Body of a pneumatic gripper, 34 mm wide; 800 a year, dry air to 8 bar. Datum: base centre, Z toward the jaws, X wide.

- Piston: oval, 18.7 × 21.7 (long in Y), underside travelling Z 6.8 to 30.8, seal 1.7 to 3.6 above it.
- Rod: 4.96, through a 5 × 8 × 2.2 seal and a bush 8.03 × 2.4 whose flange bears at Z 49.6.
- Jaws: 13.9 wide, on 4.97 pins at X ±11.25, Z 72.5; up to 330 N per bearing. They need free room above Z 55.5.
- Cross pin along Y: 17.8 long, ends flattened to 2.96, travelling Z 60.2 to 84.2.
- Cover: 19.4 × 22.4, Z 1.8 to 5.8, 1 mm O-ring; 0.8 mm retaining ring below.
- M3 air connections in front and base.
- M3 mountings with 5 mm sleeves: 28 apart on both wide faces, 27 in the base.
- 4 mm round switches along both narrow sides.
- M2.5 holes: four on each wide face for sensor brackets, four in the fork's end, 11 × 19 apart.
- Label: 19.7 × 4.7 × 0.5, sunk in the front at Z 82.5.

The piston's seal, the jaws and the cross pin all slide on this part, so I mill it from 7075-T6 bar and hard anodise it. The coat serves as the running surface.

The bore is 19 × 22 mm. Its mouth steps from 20 to 19.5 to 19 mm across, with a 30° cone at each step to ease the O-rings in. The rod seal and bush share one 8 mm seat, open toward the cylinder, so both go in from the base.

A 14 mm fork leaves the jaws 0.1 mm of side play. Its cheeks are 5.8 mm thick, and 330 N on about 5 × 5.3 mm gives 12.5 MPa, low enough to leave out bushes. Grooves 3 mm wide guide the cross pin. They, the pivot bores, the sleeve seats, the rod seal's seat and the fork are cut 0.03 mm over, and the coat brings them to size. Without that allowance it would close the sleeve seats, the rod seal's seat and the fork to 4.97, 7.97 and 13.97 mm, so that the 4.98 mm sleeves jam, the bush's press doubles to 0.06 mm and the jaws keep only 0.07 mm of play. These are therefore 5.03, 8.03 and 14.03 mm as cut.

Air channels run up the front corners, with notches into the bore beyond the seal's travel. The thinnest places are 0.8 mm outside the ring groove, 0.8 mm between the rod seal's seat and the feet of the guide grooves, 0.6 mm between the front ports' drilled ends and the bore, and 0.5 mm beside the side sleeve seats.

The part in build123d (millimetres):

```python
"""Housing."""

from math import atan2, cos, degrees, radians, sin, sqrt, tan
from build123d import *

PITCH = {2.5: 0.45, 3: 0.5, 4: 0.7}
TAP_DRILL = {2.5: 2.05, 3: 2.5, 4: 3.3}
TAP_RUNOUT = 1.6  # pitches of drilled hole below a blind thread
DRILL_POINT = 140
HOLE_LEAD = 0.2
LEAD = 0.3
COAT_ROOM = 0.03  # fork, guide grooves, pivot bores and the seats of sleeves and rod seal are cut this much over, and the hard coat brings them to size
WIDTH, LENGTH = 34, 90
THICK = 26  # over the mounting bands
BAND_FROM, BAND_TO, RELIEF = 29, 61.5, 0.2
FACE_Y = THICK / 2 - RELIEF
TIP_CORNER = 3.5
BEVEL, EDGE_BREAK = 1, 0.2
LAND_LENGTH, BEVEL_RUNOUT = 13, 3.5  # the bevel stops beside the mounting seats
MOUNT_X, MOUNT_Z, MOUNT_M, MOUNT_THREAD = 14, 45.5, 3, 9
MOUNT_SEAT, SEAT_DEPTH = 5, 2.5  # H7, for centring sleeves 5 x 4.35
BRACKET_HOLES, BRACKET_M, BRACKET_THREAD = [(11, 52.5), (9.5, 58)], 2.5, 3.5
PORT_X, PORT_Z, PORT_M, PORT_THREAD = 8, 25, 3, 3  # M3 pneumatic ports, A at +X and B at -X
LABEL_L = 20
LABEL_W = 5
LABEL_T = 0.5
LABEL_Z = 82.5
LABEL_RIM = 0.15
BASE_MOUNT_X, BASE_MOUNT_Y = 13.5, 5.5  # both behind the sensor slots, well clear of the direct ports' O-rings
SENSOR_D, SENSOR_X, SENSOR_MOUTH, SENSOR_LENGTH = 4.2, 14.4, 3, 42  # C-slot for 4 mm magnetic switches
TIP_HOLE_X, TIP_HOLE_Y, TIP_M, TIP_THREAD = 5.5, 9.5, 2.5, 4
FORK_W, FORK_Z = 14, 55.5
PIVOT_X, PIVOT_Z, PIVOT_D = 11.25, 72.5, 5
FORK_RELIEF_W = 3  # along the foot of each cheek
GUIDE_W, GUIDE_DEPTH, GUIDE_R, GUIDE_Z = 3, 2.4, 4.5, 59.6  # grooves for the drive pin's flats
GUIDE_LEAD, GUIDE_LEAD_Y = 0.5, 8.3  # flared mouths
BORE_R, OVAL, BORE_TOP = 9.5, 3, 49.6  # oval bore 19 x 22, long in Y, polished to Ra 0.4 before and after the hard coat
MOUTH_BORE_R, COVER_SEAT_R, COVER_SEAT_Z, SEAL_LEAD_ANGLE = 10, 9.75, 5.6, 30  # stepped, so that each O-ring meets only its own cone
SEAL_LEAD = 1 / tan(radians(SEAL_LEAD_ANGLE))  # length of a cone for each mm that it narrows
RING_GROOVE_R, RING_GROOVE_Z, RING_GROOVE_W = 10.5, 1, 0.9
MOUTH_BORE_Z = RING_GROOVE_Z + RING_GROOVE_W
ROD_SEAL_D = 8
ROD_SEAL_W = 2.4
ROD_SEAL_LEAD = 0.25
ROD_HOLE = 5.2  # the wall backs the seal's heel to 0.12 from the rod
BUSH_L = 2.4
ROD_SEAL_TOP = BORE_TOP + BUSH_L + ROD_SEAL_W
CHANNEL_X, CHANNEL_Y, DIRECT_THREAD = 10, -9.7, 4.2  # air channels; their mouths are the M3 direct ports
NOTCH_D, NOTCH_W, NOTCH_REACH = 12, RING_GROOVE_W, 12.6  # from the bore into each channel
NOTCH_A_Z, NOTCH_B_Z = COVER_SEAT_Z - NOTCH_W, 34.7  # the squeezed piston seal never crosses either
CHANNELS = [(1, PORT_Z + 1.5, DRILL_POINT, NOTCH_A_Z), (-1, NOTCH_B_Z + 0.3, 118, NOTCH_B_Z)]  # side, depth, drill point, notch
NOTCH_ANGLE = degrees(atan2(CHANNEL_Y + OVAL / 2, CHANNEL_X))


def polar(r, angle):
    return Vector(r * cos(radians(angle)), r * sin(radians(angle)))


def both_sides(points):
    return [(side * x, y) for x, y in points for side in (1, -1)]


UP = (Align.CENTER, Align.CENTER, Align.MIN)


def turned(*points):
    """A solid of revolution about Z through (radius, z) points."""
    with BuildPart() as solid:
        with BuildSketch(Plane.XZ):
            with BuildLine():
                Polyline(*points, close=True)
            make_face()
        revolve(axis=Axis.Z)
    return solid.part


def swept(length, *points):
    """The (radius, z) points turned about Z, and drawn out along Y by length."""
    with BuildPart() as solid:
        for end in (1, -1):
            with BuildSketch(Plane(origin=(0, end * length / 2, 0), x_dir=(end, 0, 0), z_dir=(0, -end, 0))) as section:
                with BuildLine():
                    Polyline(*points, close=True)
                make_face()
            revolve(axis=Axis((0, end * length / 2, 0), (0, 0, 1)), revolution_arc=180)
            extrude(section.sketch, amount=length, dir=(0, -end, 0))
    return solid.part


def drilling(*steps, lead=HOLE_LEAD, point=DRILL_POINT):
    """The room of a stepped hole down -Z: (diameter, depth) from the mouth, with a lead-in and the drill's point."""
    r = steps[0][0] / 2
    points = [(0, 0), (r + lead, 0), (r, -lead)] if lead else [(0, 0), (r, 0)]
    for (d, depth), (next_d, _) in zip(steps, steps[1:]):
        points += [(d / 2, -depth), (next_d / 2, -depth)]
    d, depth = steps[-1]
    return turned(*points, (d / 2, -depth), (0, -depth - d / 2 / tan(radians(point / 2))))


def drill_depth(size, thread):
    return thread + TAP_RUNOUT * PITCH[size]


def tapped(size, thread):
    """The steps of a blind tapped hole."""
    return (size, thread), (TAP_DRILL[size], drill_depth(size, thread))


def oval(r):
    with BuildSketch() as outline:
        SlotCenterToCenter(OVAL, 2 * r, rotation=90)
    return outline.sketch


def oval_slab(r, z, height):
    with BuildPart() as slab:
        with BuildSketch(Plane.XY.offset(z)):
            add(oval(r))
        extrude(amount=height)
    return slab.part


def side_plane(side, y):
    """On the front (-1) or back (1) of the housing, looking out of it; its second axis is Z."""
    return Plane(origin=(0, side * y, 0), x_dir=(-side, 0, 0), z_dir=(0, side, 0))


def notch_centre(side):
    x, y, _ = polar(NOTCH_REACH - NOTCH_D / 2, NOTCH_ANGLE)
    return side * x, y - OVAL / 2


def housing_outline():
    x = WIDTH / 2
    return [(-x, 0), (x, 0), (x, LENGTH - TIP_CORNER), (x - TIP_CORNER, LENGTH), (TIP_CORNER - x, LENGTH), (-x, LENGTH - TIP_CORNER)]


with BuildPart() as housing:
    # Block with bevelled edges and a raised mounting band on both wide faces
    with BuildSketch(Plane.XZ):
        Polygon(*housing_outline(), align=None)
    extrude(amount=THICK / 2, both=True)
    chamfer(housing.edges().filter_by(Plane.XZ).filter_by_position(Axis.Z, LENGTH - TIP_CORNER, LENGTH), BEVEL)
    stretches = [(WIDTH / 2 - BEVEL + BEVEL_RUNOUT, MOUNT_Z + end * (LAND_LENGTH + LENGTH) / 2) for end in (1, -1)]
    with Locations(side_plane(-1, THICK / 2), side_plane(1, THICK / 2)), Locations(*both_sides(stretches)):
        add(swept(LENGTH, (0, 0), (BEVEL_RUNOUT, 0), (0, -BEVEL_RUNOUT)), mode=Mode.SUBTRACT)
    with GridLocations(WIDTH, THICK, 2, 2):
        Box(EDGE_BREAK * sqrt(2), EDGE_BREAK * sqrt(2), LENGTH, rotation=(0, 0, 45), align=UP, mode=Mode.SUBTRACT)
    with Locations(side_plane(-1, FACE_Y), side_plane(1, FACE_Y)):
        with Locations((0, BAND_FROM)):
            Box(WIDTH, LENGTH, BEVEL, align=(Align.CENTER, Align.MAX, Align.MIN), mode=Mode.SUBTRACT)
        with Locations((0, BAND_TO)):
            Box(WIDTH, LENGTH, BEVEL, align=(Align.CENTER, Align.MIN, Align.MIN), mode=Mode.SUBTRACT)
    chamfer(housing.faces().sort_by(Axis.Z)[0].edges(), EDGE_BREAK)

    # Fork, guide grooves and pivot bores
    with Locations((0, 0, FORK_Z)):
        Box(WIDTH, FORK_W + COAT_ROOM, LENGTH, align=UP, mode=Mode.SUBTRACT)
    fork_edges = housing.edges().filter_by_position(Axis.Y, -FORK_W / 2 - COAT_ROOM, FORK_W / 2 + COAT_ROOM).filter_by_position(Axis.Z, FORK_Z, LENGTH)
    chamfer(fork_edges - fork_edges.filter_by(Axis.X).group_by(Axis.Z)[0], LEAD)
    with Locations((0, 0, FORK_Z)):
        Box(WIDTH, FORK_W + 2 * RELIEF, FORK_RELIEF_W, align=UP, mode=Mode.SUBTRACT)
    with BuildSketch(Plane.YZ):
        with Locations(*both_sides([(FORK_W / 2 + GUIDE_DEPTH - GUIDE_R, GUIDE_Z + LENGTH / 2)])):
            SlotCenterToCenter(LENGTH, 2 * GUIDE_R, rotation=90)
    extrude(amount=(GUIDE_W + COAT_ROOM) / 2, both=True, mode=Mode.SUBTRACT)
    flare = GUIDE_W / 2 + GUIDE_LEAD
    add(swept(2 * GUIDE_LEAD_Y, (0, LENGTH), (flare, LENGTH), (0, LENGTH - flare)), mode=Mode.SUBTRACT)
    with Locations(side_plane(-1, FACE_Y), side_plane(1, FACE_Y)), Locations(*both_sides([(PIVOT_X, PIVOT_Z)])):
        add(drilling((PIVOT_D + COAT_ROOM, FACE_Y), point=180), mode=Mode.SUBTRACT)
    with Locations((0, 0, LENGTH)), GridLocations(2 * TIP_HOLE_X, 2 * TIP_HOLE_Y, 2, 2):
        add(drilling(*tapped(TIP_M, TIP_THREAD)), mode=Mode.SUBTRACT)

    # Cylinder: mouth, cover seat and bore, with a cone for the seals at each step; ring groove
    seat_from, bore_from = MOUTH_BORE_Z + (MOUTH_BORE_R - COVER_SEAT_R) * SEAL_LEAD, COVER_SEAT_Z + (COVER_SEAT_R - BORE_R) * SEAL_LEAD
    add(swept(OVAL, (0, 0), (MOUTH_BORE_R + LEAD, 0), (MOUTH_BORE_R, LEAD), (MOUTH_BORE_R, MOUTH_BORE_Z), (COVER_SEAT_R, seat_from), (COVER_SEAT_R, COVER_SEAT_Z),
              (BORE_R, bore_from), (BORE_R, BORE_TOP), (0, BORE_TOP)), mode=Mode.SUBTRACT)
    add(oval_slab(RING_GROOVE_R, RING_GROOVE_Z, RING_GROOVE_W), mode=Mode.SUBTRACT)

    # Dividing wall: one seat for the rod seal and its bush, open toward the cylinder
    rod, seal = ROD_HOLE / 2, (ROD_SEAL_D + COAT_ROOM) / 2
    add(turned((0, BORE_TOP), (seal + ROD_SEAL_LEAD, BORE_TOP), (seal, BORE_TOP + ROD_SEAL_LEAD * SEAL_LEAD), (seal, ROD_SEAL_TOP), (rod, ROD_SEAL_TOP),
               (rod, FORK_Z - LEAD), (rod + LEAD, FORK_Z), (0, FORK_Z)), mode=Mode.SUBTRACT)

    # Air: ports, channels from the base, notches into the bore
    base = Plane(origin=(0, 0, 0), x_dir=(1, 0, 0), z_dir=(0, 0, -1))
    with Locations(side_plane(-1, FACE_Y)), Locations(*both_sides([(PORT_X, PORT_Z)])):
        add(drilling(*tapped(PORT_M, PORT_THREAD)), mode=Mode.SUBTRACT)
    for side, depth, point, notch_z in CHANNELS:
        with Locations(base), Locations((side * CHANNEL_X, -CHANNEL_Y)):
            add(drilling((PORT_M, DIRECT_THREAD), (TAP_DRILL[PORT_M], depth), point=point), mode=Mode.SUBTRACT)
        with Locations((*notch_centre(side), notch_z)):
            Cylinder(NOTCH_D / 2, NOTCH_W, align=UP, mode=Mode.SUBTRACT)

    # Mounting holes with their sleeve seats, and holes for sensor brackets
    with Locations(side_plane(-1, THICK / 2), side_plane(1, THICK / 2)):
        with Locations(*both_sides([(MOUNT_X, MOUNT_Z)])):
            add(drilling((MOUNT_SEAT + COAT_ROOM, SEAT_DEPTH), (MOUNT_M, MOUNT_THREAD), (TAP_DRILL[MOUNT_M], THICK / 2), point=180), mode=Mode.SUBTRACT)
        with Locations(*both_sides(BRACKET_HOLES)):
            add(drilling(*tapped(BRACKET_M, BRACKET_THREAD)), mode=Mode.SUBTRACT)
    with Locations(base), Locations(*both_sides([(BASE_MOUNT_X, -BASE_MOUNT_Y)])):
        add(drilling((MOUNT_SEAT + COAT_ROOM, SEAT_DEPTH), *tapped(MOUNT_M, MOUNT_THREAD)), mode=Mode.SUBTRACT)

    # Sensor slots in the narrow sides
    with Locations(base), Locations(*both_sides([(SENSOR_X, 0)])):
        add(drilling((SENSOR_D, SENSOR_LENGTH), lead=0), mode=Mode.SUBTRACT)
    for side in (1, -1):
        with BuildSketch(Plane.YZ.offset(side * SENSOR_X)):
            SlotOverall(2 * SENSOR_LENGTH, SENSOR_MOUTH, rotation=90)
        extrude(amount=side * WIDTH, mode=Mode.SUBTRACT)

    # Label recess
    r = LABEL_W / 2
    with Locations(side_plane(-1, FACE_Y)), Locations(Pos(0, LABEL_Z) * Rot(0, 0, 90)):
        add(swept(LABEL_L - LABEL_W, (0, 0), (r + LABEL_RIM, 0), (r, -LABEL_RIM), (r, -LABEL_T), (0, -LABEL_T)), mode=Mode.SUBTRACT)

result = housing.part
```
